A post holds the vertical thruster of an underwater vehicle above its lower hull.

Heights count from the lower edge of the two frame rails that the post stands between.
- The rails are 50 mm high with 40 mm between them. Two M10 bolts cross both at heights 12.5 and 37.5.
- The thruster's saddle bears on the post's aft face. It is 55 mm high, centred at 378.5, and held by two M8 bolts 25 mm apart that run fore and aft.
- The thruster's axis is vertical, 92 mm aft of the post's middle. It pushes up or down with 60 N at most. Thruster and saddle weigh about 5 kg, and a crane snatch triples that.
- The propeller sweeps over the post from height 480 upward; end below 460.
- A cable will be tied along it.
- Seawater; two posts a year.

The gap between the rails settles the width: a stock 40 × 40 mm square tube fills it, so the M10 bolts squeeze rails and post together with no packing. It is 6061 with a 3 mm wall, sawn to 406 mm, drilled in a jig and anodised.

Strength isn't the issue. The snatch gives 3 × 5 × 9.81 = 147 N at 92 mm, or 13.5 N m. Over a section modulus of 5,100 mm³ that is about 3 MPa.

The 11 mm holes for the rails run across the hull and the 9 mm holes for the saddle run along it, each pair through both walls. The post ends flush with the saddle's top edge, which leaves 74 mm to the propeller. The M8 bolts bear on the middle of a thin wall, so a plate under their nuts should spread the squeeze to the side walls. The open ends let the tube flood and drain.

The part in CadQuery (millimetres):

```python
"""Thruster post."""

import cadquery as cq

HULL_R = 170
STRAP_T = 1.5
LOWER_Z = HULL_R + STRAP_T
POST_W = 40
POST_WALL = 3
POST_CORNER = 3
HEAVE_Z = 660  # middle of the vertical thruster's saddle, from the underside of the lower hull's straps, which is 281.5 below the rails' lower edge
RAIL_H = 50
RAIL_Z = -135
RAIL_TOP = RAIL_Z + RAIL_H / 2
BOLT_ROWS = (-12.5, 12.5)
SADDLE_L = 55
POST_L = HEAVE_Z + SADDLE_L / 2 - (LOWER_Z - RAIL_TOP)
CLEAR = {3: 3.4, 4: 4.5, 5: 5.5, 6: 6.6, 8: 9, 10: 11}

POST_HOLES = [(RAIL_H / 2 + row, 10) for row in BOLT_ROWS], [(POST_L - SADDLE_L / 2 + row, 8) for row in BOLT_ROWS]  # across, and along the hull

post = (
    cq.Workplane("XY")
    .rect(POST_W, POST_W)
    .extrude(POST_L)
    .edges("|Z")
    .fillet(POST_CORNER)
    .faces(">Z")
    .workplane()
    .rect(POST_W - 2 * POST_WALL, POST_W - 2 * POST_WALL)
    .cutThruAll()
)
for holes, plane in zip(POST_HOLES, ("XZ", "YZ")):
    for z, d in holes:
        post = post.cut(cq.Workplane(plane).moveTo(0, z).circle(CLEAR[d] / 2).extrude(POST_W, both=True))

result = post
```
